- Seals a long, round-ended cover on the side of a robot's forearm against grinding dust and wet wiping. The cover comes off for belt service.
- Datum: centre of one round end, x toward the other, which is 150 mm away.
- Casting's rim: milled flat, 66 mm outer radius and 53 mm inner radius round both centres, with straight sides between.
- Cover's edge: 65.5 mm radius at the rim. Its flat face reaches in to 60 mm radius, and round each screw it has a flat pad of 12.5 mm radius.
- Six M5 screws at (24, ±58.5), (126, ±58.5), (−58.5, 0) and (208.5, 0).
- Cover and rim end up 1 mm apart.
- A trace of grease may reach it.
- 600 a year.

A flat ring between two flat faces is die cut from sheet. Nitrile rubber stands grease and water and can be refitted after service.

The sheet is 1.2 mm thick, so closing it to 1 mm squeezes it by a sixth. The outside follows the rim at 65.2 mm radius, 0.3 mm inside the cover's edge, so it doesn't show or catch a cloth. The inside matches the rim's 53 mm.

That leaves a band 12.2 mm wide. Between the screws the cover squeezes only its outer 5.2 mm, which is enough against dust and wiping; the rest lies loose on the rim. The screws lie nearer the band's inner edge, with only 2.75 mm of rubber beside a 5.5 mm hole. Each hole therefore has a round land of 6.5 mm radius, which bulges 1 mm inward and leaves 3.75 mm. The bulge hangs inside the rim, so it keeps the hole from tearing out, but the seal there is still 2.75 mm wide. The part is symmetrical, so it can't be fitted the wrong way round.

The part in CadQuery (millimetres):

```python
"""Side cover gasket."""

import cadquery as cq

CLEARANCE = {3: 3.4, 4: 4.5, 5: 5.5, 6: 6.6, 8: 9, 10: 11, 12: 13.5, 16: 17.5}
GASKET_T = 1.2  # as cut

CHEEK_R = 66
CHEEK_L = 150
CHEEK_RIM = 13
COVER_SCREW_R = 58.5
COVER_SCREWS = [(x, y) for x in (24, CHEEK_L - 24) for y in (-COVER_SCREW_R, COVER_SCREW_R)] + [(-COVER_SCREW_R, 0), (CHEEK_L + COVER_SCREW_R, 0)]


def stadium(r):
    """The outline of a cheek of the forearm."""
    return cq.Workplane("XY").center(CHEEK_L / 2, 0).slot2D(CHEEK_L + 2 * r, 2 * r)


outer = stadium(CHEEK_R - 0.8)
inner = stadium(CHEEK_R - CHEEK_RIM)
screws = cq.Workplane("XY").pushPoints(COVER_SCREWS)
land = 6.5
thickness = GASKET_T

result = (
    outer.extrude(-thickness)
    .cut(inner.extrude(-thickness))
    .union(screws.circle(land).extrude(-thickness))
    .cut(screws.circle(CLEARANCE[5] / 2).extrude(-thickness))
)
```
